Needed: a support for the snap switch that senses a nearly empty reagent carton in a slide stainer. The carton's sprung tray moves up and down above it.

Take the floor's top as z 0 and the switch plunger's vertical axis as x 0, y 0. The switch stands on edge with its plunger up, and the plunger's free tip must be at z 19.15. The case is 27.8 long in x, 15.9 high and 10.3 thick, centred on y 0. Its middle is at x -9.1, z 8.5, with holes for 2.9 x 19 tapping screws at (-11.1, 5.15) and (11.1, -5.15) from there.

The floor is 3 mm thick and has 4.5 mm holes at x -14.1 and -4.1, y -11.15, for 3.5 x 19 tapping screws from below. The tray's plate comes down to z 22.

The plunger needs about 0.5 N; separate stops take harder pushes. Spilt stain collects here. 400 a year.

Half a newton is no load, so the seat only has to hold the position and shrug off stain. A block of PVC does that. I saw it from 12 x 18 mm bar to 34 mm and drill four holes; nothing needs milling.

The block stands behind the switch, its front face at y -5.15, where the case's back lies. At 34 mm it is a little longer than the 27.8 mm case. Its 18 mm height stays 4 mm under the lowered tray.

The switch pilots are 2.3 mm, at heights 13.65 and 3.35. With 10.3 mm of case, a 19 mm screw bites 8.7 mm into the 12 mm thickness. The floor screws come up into 2.8 mm pilots in the middle of the thickness and bite 16 mm. Upright and level pilots are 6.1 mm apart in x, so about 3.5 mm of plastic stays between them.

CAD program (CadQuery, mm):

```python
"""Switch seat. Here the floor's top is at z 16, and the plunger's axis at x 0, y 54.75."""

import cadquery as cq

FLOOR_Z = 16
PILOT = {2.9: 2.3, 3.5: 2.8, 4.2: 3.3}  # for tapping screws
SWITCH_SIZE, SWITCH_HOLES, PLUNGER = (27.8, 15.9, 10.3), [(-11.1, 5.15), (11.1, -5.15)], (9.1, 2.7)  # the standard miniature case
TRAY_Y = (17.5, 92)
TRAY_MID = sum(TRAY_Y) / 2
PACK_AT = (-PLUNGER[0], 24.5)
SEAT_Y, SEAT_T = TRAY_MID - SWITCH_SIZE[2] / 2, 12
SEAT_SCREWS = [(PACK_AT[0] + u, SEAT_Y - SEAT_T / 2) for u in (-5, 5)]

seat = (
    cq.Workplane("XY", origin=(PACK_AT[0], SEAT_Y - SEAT_T / 2, FLOOR_Z))
    .box(34, SEAT_T, 18, centered=(True, True, False))
    .copyWorkplane(cq.Workplane("XZ", origin=(PACK_AT[0], SEAT_Y, PACK_AT[1])))
    .pushPoints(SWITCH_HOLES)
    .circle(PILOT[2.9] / 2)
    .cutThruAll()
    .copyWorkplane(cq.Workplane("XY", origin=(0, 0, FLOOR_Z)))
    .pushPoints(SEAT_SCREWS)
    .circle(PILOT[3.5] / 2)
    .cutThruAll()
)

result = seat
```
